- Two tracks on the back of a toy's middle segment. When the toy curls into a wheel, it rolls on them.
- Datum: centre of the roof's arc; X forward, Y left, Z up. The roof has a radius of 77 from X -51 to 37, and slopes down ahead of that.
- A strip 11 mm wide runs along the roof's middle, up to radius 78.2. It has a gap for a crossbar, X 27.5 to 35.9 in the middle and 26 to 36.9 at the sides; ahead of it the strip reaches radius 79.1. Outside the tracks, fences stand from Y ±20 outward, X 10 to 32.
- Rolling radius 86, tracks 30 mm apart, to match the other segments.
- The roof has four 2.6 mm holes at X ±14, Y ±15, in cups whose seats lie at Z 74.7.
- A link with a hub 19.8 mm wide swings at X 49.6, Z 63.3 on a headed pin: shank 2.5, knurl 2.8 over the left 10.6 mm.
- The link's spring is wound round the hub's right end and needs a rest for its rear leg, at Y -9.75. As the toy stands, the link slopes 30 degrees down ahead. It must stop 45 degrees above that, by a heel under the hub's left end: radius 6.3, Y 6.6 to 9.6, its lower face 47 degrees below the link's line, behind the pin.
- Another link's foot slides between the tracks at radius 78.6, 5.8 to 9.1 mm either side of centre.
- Load: the 575 g toy falling 0.75 m, 4.2 J. Dry use.
- 100,000 a year.

The tracks, the pin's eyes and the sliding surfaces must keep their places to each other, so I make them one moulding, tied by a crossbar. ABS takes knocks and moulds cleanly at this volume.

Each rail is 9.4 mm wide and hollow from below, with 1.7 mm sides and about 2 mm under the tread, because a solid rail would sink. Round the screws it is solid all the same, 3.8 mm thick beside the pilot holes, and the eyes are 4.9 mm thick in front. Slight sinks can show there; they don't hinder the rolling. Ledges 4.5 mm wide run along the inner sides at radius 78.6 for the sliding foot. Four bosses inside the rails reach down into the roof's cups, so the screws come from inside and none shows on the tread.

The eyes are 13 mm across and stand 20.4 mm apart, which leaves the hub 0.3 mm each side. Fully round, they would reach radius 86.9, and the toy would bump on them, 0.9 mm outside the tracks. So they are cut off at radius 86, which leaves 2.5 mm of wall over their hollows. The left bore is 2.76 mm and grips the knurl; the right one is 2.6 and only guides the shank. Both need side cores. A step beside the right eye carries the spring's leg, and a lug on the left eye stops the link. The fall is to be tested.

CAD program (CadQuery, mm):

```python
"""Middle rails. The origin lies 29 mm above the centre of the roof's arc."""

import math
import cadquery as cq

HINGE_X = 53.5  # half the distance between the hinges
NOSE_FOLD = 46
MIDDLE_RING = (0, -29)
NOSE_RING = (52, -32)
MIDDLE_EYE = (49.6, 34.3)
ROOF_R, LEDGE_R, RAIL_R = 77, 78.6, 86
DRAFT = 1
PIN_DRAFT = 0.6
PILOT_D = 1.84
BOSS_D = 4.8
WELL_BORE = 5
RAIL_Y, RAIL_W, RAIL_WALL, LEDGE_Y = 15, 9.4, 1.7, 5.8
EYE_R, EYE_IN, EYE_OUT = 6.5, 10.2, 21.6
EYE_PIN_D = 2.5
EYE_PIN = ([(2.8, 10.6), (EYE_PIN_D, 42.3)], (3.8, 0.8))
MIDDLE_RAILS = (MIDDLE_RING, MIDDLE_EYE, 119, 66, (-14, 14), 7)
CROSSBAR = 6  # degrees of the ring
LINK_FOOT, LINK_FOOT_R, LINK_HUB_R = 97.5, 2, 4.5
COIL_R = 2.9
COIL_WIRE = 0.6
COIL_LEG = 7
COIL_SPREAD = 200
COIL_Y = -9.75
LINK_LIFT = 45
HEEL, HEEL_R, HEEL_Y = 47, 6.3, 6.6  # a heel of so many degrees under the hub's left end, which meets a lug on the eye


def tan(degrees):
    return math.tan(math.radians(degrees))


def polar(centre, radius, degrees):
    return (centre[0] + radius * math.cos(math.radians(degrees)), centre[1] + radius * math.sin(math.radians(degrees)))


def bearing(a, b):
    return math.degrees(math.atan2(b[1] - a[1], b[0] - a[0]))


def crossing(a, ra, b, rb):
    """The point ra from a and rb from b, to the left of the way from a to b."""
    d = math.dist(a, b)
    return polar(a, ra, bearing(a, b) + math.degrees(math.acos((ra * ra + d * d - rb * rb) / (2 * ra * d))))


def swung(point, degrees, to=(0, 0)):
    """A point of a side view, turned about its origin, which then lies at to."""
    return polar(to, math.hypot(*point), bearing((0, 0), point) + degrees)


def roof_z(ring, x, radius=ROOF_R):
    return ring[1] + math.sqrt(radius**2 - (x - ring[0]) ** 2)


NECK = (HINGE_X, 0)
NOSE_LINK_TURN = bearing(MIDDLE_EYE, crossing(MIDDLE_EYE, LINK_FOOT, swung(NOSE_RING, -NOSE_FOLD, NECK), LEDGE_R + LINK_FOOT_R))
UP = (0, 0, 1)
DOWN = (0, 0, -1)
LEFT = (0, 1, 0)
AHEAD = (1, 0, 0)
SIDES = (1, -1)


def outline(corners, inset=0.0):
    """The corners (x, y) of a plan, moved in by inset."""
    points = [cq.Vector(x, y) for x, y in corners]
    way = math.copysign(1, sum(a.cross(b).z for a, b in zip(points, points[1:] + points[:1])))
    moved = []
    for k, point in enumerate(points):
        come, go = (point - points[k - 1]).normalized(), (points[(k + 1) % len(points)] - point).normalized()
        inward = cq.Vector(-come.y - go.y, come.x + go.x) * (way / (1 + come.dot(go)))
        moved.append(point + inward * inset)
    return moved


def both(half):
    """The whole of a plan whose left half is given."""
    return half + [(x, -y) for x, y in reversed(half)]


def oblong(x0, x1, y0, y1):
    return [(x0, y0), (x1, y0), (x1, y1), (x0, y1)]


def prism(corners, start, end, lean, level):
    """A prism along Z whose sides lean in toward its end. It has the plan's size at level."""
    way = math.copysign(1, end - start)
    first, last = ([cq.Vector(p.x, p.y, z) for p in outline(corners, (z - level) * way * tan(lean))] for z in (start, end))
    sides = [[first[k - 1], first[k], last[k], last[k - 1]] for k in range(len(first))]
    faces = [cq.Face.makeFromWires(cq.Wire.makePolygon(rim, close=True)) for rim in (first, last, *sides)]
    return cq.Workplane(obj=cq.Solid.makeSolid(cq.Shell.makeShell(faces)))


def across(corners, start=-80, end=80):
    """An extrusion along Y, from a side view (x, z)."""
    return cq.Workplane("XZ", origin=(0, start, 0)).polyline(corners).close().extrude(start - end)


def turned(profile, at=(0, 0, 0), axis=UP):
    """A revolve of corners (radius, height) or (radius, height, rounding) about an axis, UP or LEFT, through at."""
    plane = cq.Plane(at, DOWN, AHEAD) if axis == LEFT else cq.Plane.named("XZ", at)
    path = cq.Workplane(plane).moveTo(*profile[0])
    for before, (r, h, *rounding), after in zip(profile, profile[1:], profile[2:] + profile[:1]):
        if rounding:
            corner = cq.Vector(r, h)
            come, go = (corner - cq.Vector(*before[:2])).normalized(), (cq.Vector(*after[:2]) - corner).normalized()
            reach = rounding[0] * math.tan(come.getAngle(go) / 2)
            begin, finish = corner - come * reach, corner + go * reach
            path = path.lineTo(begin.x, begin.y).tangentArcPoint((finish.x, finish.y), relative=False)
        else:
            path = path.lineTo(r, h)
    return path.close().revolve(360, (0, 0, 0), (0, 1, 0))


def rod(at, axis, d, length, lean=0):
    """A cylinder from at along axis, which leans in toward its far end."""
    return turned([(0, 0), (d / 2, 0), (d / 2 - length * tan(lean), length), (0, length)], at, axis)


def ring(centre, radius, reach=80):
    """All that lies inside an arc of the back."""
    return turned([(0, -reach), (radius, -reach), (radius, reach), (0, reach)], (centre[0], 0, centre[1]), LEFT)


def arch(centre, radius, base):
    """A round top on two drafted sides that run down to base."""
    (x, z), spread = centre, radius / math.cos(math.radians(DRAFT)) + (centre[1] - base) * tan(DRAFT)
    front, rear = polar(centre, radius, DRAFT), polar(centre, radius, 180 - DRAFT)
    side_view = cq.Workplane("XZ").moveTo(*front).threePointArc((x, z + radius), rear)
    return side_view.lineTo(x - spread, base).lineTo(x + spread, base).close().extrude(80, both=True)


def boss(at, axis, length):
    """A screw boss whose end lies at at, and which thickens along axis."""
    r = BOSS_D / 2
    return turned([(0, 0), (r - 0.3, 0), (r, 0.3), (r + length * tan(PIN_DRAFT), length), (0, length)], at, axis)


def pilot(at, axis, depth):
    """The hole of a thread-forming screw, with its lead-in."""
    r = PILOT_D / 2
    return turned([(0, 0), (r + 0.3, 0), (r, 0.3), (r - depth * tan(PIN_DRAFT), depth), (0, depth)], at, axis)


def cross_hole(at, d, start, end, lead=0.3):
    """A straight hole along Y, through at = (x, z), with a lead-in at each end."""
    r = d / 2
    return turned([(0, start), (r + lead, start), (r, start + lead), (r, end - lead), (r + lead, end), (0, end)], (at[0], 0, at[1]), LEFT)


def rail_seats(rails):
    """Where the rails' bosses stand in the roof."""
    centre, _, _, _, screws, _ = rails
    return [(x, side * RAIL_Y, round(roof_z(centre, x + math.copysign(WELL_BORE / 2, x - centre[0])) - 0.5, 1)) for x in screws for side in SIDES]


def under_rails(rails):
    """All that lies under the rails, inside the roof's arc, and below the centre of the eyes."""
    centre, (x, z), *_, heel = rails
    behind = across([(centre[0] - 100, -150), (x - heel + (z + 150) * tan(DRAFT), -150), (x - heel - 60 * tan(DRAFT), z + 60), (centre[0] - 100, z + 60)])
    return ring(centre, ROOF_R).intersect(behind).union(across(oblong(x - heel - 5, x + 60, -150, z)))


def rail_channels(rails):
    centre, eye, rear, *_ = rails
    r, (x, z), rooms = RAIL_W / 2 - RAIL_WALL, eye, []
    top, end = RAIL_R - RAIL_WALL - 0.3, polar(centre, ROOF_R, rear)
    limits = [(end[0] + 2.4, -20), (end[0] + 2.4, end[1]), (end[0] + 6, end[1] + 12), (end[0] + 6, 70), (x - 8, 70), (x - 5, z + 4), (x - 4.6, z - 2), (x - 4, -20)]
    for side in SIDES:
        y = side * RAIL_Y
        channel = turned([(60, y - r - 0.7), (top - 1.5, y - r), (top, y - r + 1.2), (top, y + r - 1.2), (top - 1.5, y + r), (60, y + r + 0.7)], (centre[0], 0, centre[1]), LEFT)
        rooms.append(channel.intersect(across(limits)))
    return rooms


def eye_rooms(rails):
    x, z = rails[1]
    return [arch((x, z), EYE_R - 3, z - 12).intersect(prism(oblong(x - 9, x + 9, *sorted((side * (EYE_IN + 2.6), side * (EYE_OUT - 3)))), z - 12, z + 9, DRAFT, level=z)) for side in SIDES]


def spring_seat(rails, link_turn):
    """A step beside the right eye, on which the link spring's rear leg lies."""
    way = link_turn + COIL_SPREAD
    heel = polar(rails[1], COIL_R - COIL_WIRE / 2, way - 90)
    near, far = polar(heel, COIL_LEG - 2.5, way), polar(heel, COIL_LEG + 0.5, way)
    return across([near, far, (far[0] - 0.3, far[1] - 6), (near[0] + 0.3, near[1] - 5)], -EYE_IN - 0.6, COIL_Y + 0.9)


def crossbar(rails):
    """The plan of the bar between two rails, which widens at its ends."""
    centre, _, _, bar, *_ = rails
    rear, front = (polar(centre, ROOF_R + 1, bar + way * CROSSBAR / 2)[0] for way in SIDES)
    return both([(rear, 2.4), (rear - 1.4, 3.8), (rear - 1.4, 20), (front + 1, 20), (front + 1, 3.8), (front, 2.4)])


def pin_bores(at, pin, head_y, inner, outer):
    """The left bore grips a pin's knurl and takes its head; the right one guides its tip."""
    ((knurl, _), (shank, _)), (head, _) = pin
    r, sunk = knurl / 2 - 0.02, head / 2 + 0.1
    seat = turned([(0, inner), (r, inner), (r, head_y - 0.2), (r + 0.2, head_y), (sunk, head_y), (sunk, outer + 0.3), (0, outer + 0.3)], (at[0], 0, at[1]), LEFT)
    return [seat, cross_hole(at, shank + 0.1, -outer, -inner)]


EYE_PIN_Y = EYE_OUT - EYE_PIN[1][1]


def eye_bores(rails):
    return pin_bores(rails[1], EYE_PIN, EYE_PIN_Y, EYE_IN - 0.3, EYE_OUT)


def lug_side(rails, link_turn):
    """The side view of the lug that stops a lifted link."""
    eye, face = rails[1], link_turn + 180 + HEEL + LINK_LIFT
    return [polar(eye, LINK_HUB_R + 0.3, face), polar(eye, HEEL_R + 0.7, face), polar(eye, HEEL_R + 1.6, face + 25), polar(eye, HEEL_R + 1.2, face + 40), polar(eye, LINK_HUB_R + 0.5, face + 40)]


def over_lug(rails, link_turn):
    """What lies above that lug, up to the eye's centre."""
    _, rear, _, front, _ = lug_side(rails, link_turn)
    z = rails[1][1]
    return across([rear, front, (front[0] + 0.1, z), (rear[0] - 0.1, z)], HEEL_Y - 0.1, EYE_IN + 2.4)


def link_stop(rails, link_turn):
    """The lug on the left eye's inner face, and the pad that carries it."""
    pad = over_lug(rails, link_turn).intersect(prism(oblong(-200, 200, EYE_IN - 0.1, 20), 0, 60, PIN_DRAFT, level=rails[1][1] - LINK_HUB_R))
    return [across(lug_side(rails, link_turn), HEEL_Y, EYE_IN + 2.4), pad]


rails = MIDDLE_RAILS
link_turn = NOSE_LINK_TURN

centre, eye, rear, *_, heel = rails
(x, z), front, axis = eye, bearing(centre, eye), (centre[0], 0, centre[1])
inner, outer = RAIL_Y - RAIL_W / 2, RAIL_Y + RAIL_W / 2
end = polar(centre, ROOF_R, rear)
section = [(ROOF_R - 8, inner - 0.45), (RAIL_R, inner + 0.1, 0.8), (RAIL_R, outer - 2.3, 0.6), (RAIL_R - 2, outer, 0.6), (ROOF_R - 8, outer + 0.45)]
span = [(end[0] - 0.5, end[1] - 6), (end[0] + 0.4, end[1] + 7), (end[0] + 4, end[1] + 14), (end[0] + 6, 75), polar(centre, RAIL_R + 12, front + 14), polar(centre, RAIL_R, front + 7), polar(eye, EYE_R - 1, front + 25), eye, (x - heel, z - 8), centre]

part = cq.Workplane()
for side in SIDES:
    part = part.union(turned([(r, side * y, *more) for r, y, *more in section], axis, LEFT).intersect(across(span)))
    ledge = [(ROOF_R - 1, side * LEDGE_Y), (LEDGE_R, side * LEDGE_Y), (LEDGE_R, side * (inner + 0.5)), (ROOF_R - 1, side * (inner + 0.5))]
    part = part.union(turned(ledge, axis, LEFT).intersect(prism(oblong(end[0] + 2, x - heel - 1, -20, 20), 10, 60, DRAFT, level=z)))
part = part.union(ring(centre, LEDGE_R, LEDGE_Y + 1).intersect(prism(crossbar(rails), 20, 60, DRAFT, level=40)))
part = part.union(spring_seat(rails, link_turn))
part = part.cut(under_rails(rails))

barrel = [(0, EYE_IN), (EYE_R - 0.5, EYE_IN + 0.15), (EYE_R - 0.2, EYE_IN + 0.6), (EYE_R - 0.2, EYE_OUT - 3.4), (EYE_R, EYE_OUT - 3), (EYE_R, EYE_OUT - 1), (EYE_R - 0.9, EYE_OUT - 0.15), (0, EYE_OUT)]
barrels = turned(barrel, (x, 0, z), LEFT).mirror("XZ", union=True)
part = part.union(barrels.intersect(ring(centre, RAIL_R)))  # cut off level with the tracks, or the toy would bump on it
for room in rail_channels(rails) + eye_rooms(rails):
    part = part.cut(room)

tab = prism(oblong(x + 1, x + 4, EYE_IN + 0.8, EYE_OUT - 2.6), z + 3.5, z - 10, 3, level=z - 5)
part = part.union(tab.mirror("XZ", union=True))  # their tops stay inside the cut eyes

for sx, sy, sz in rail_seats(rails):
    part = part.union(boss((sx, sy, sz), UP, 4))
    part = part.union(rod((sx, sy, sz + 3), UP, RAIL_W - 2.4, 12, -PIN_DRAFT).intersect(ring(centre, RAIL_R - 1.6)))
    part = part.cut(pilot((sx, sy, sz), UP, 8))

for piece in link_stop(rails, link_turn):
    part = part.union(piece)
for hole in eye_bores(rails):
    part = part.cut(hole)

result = part
```
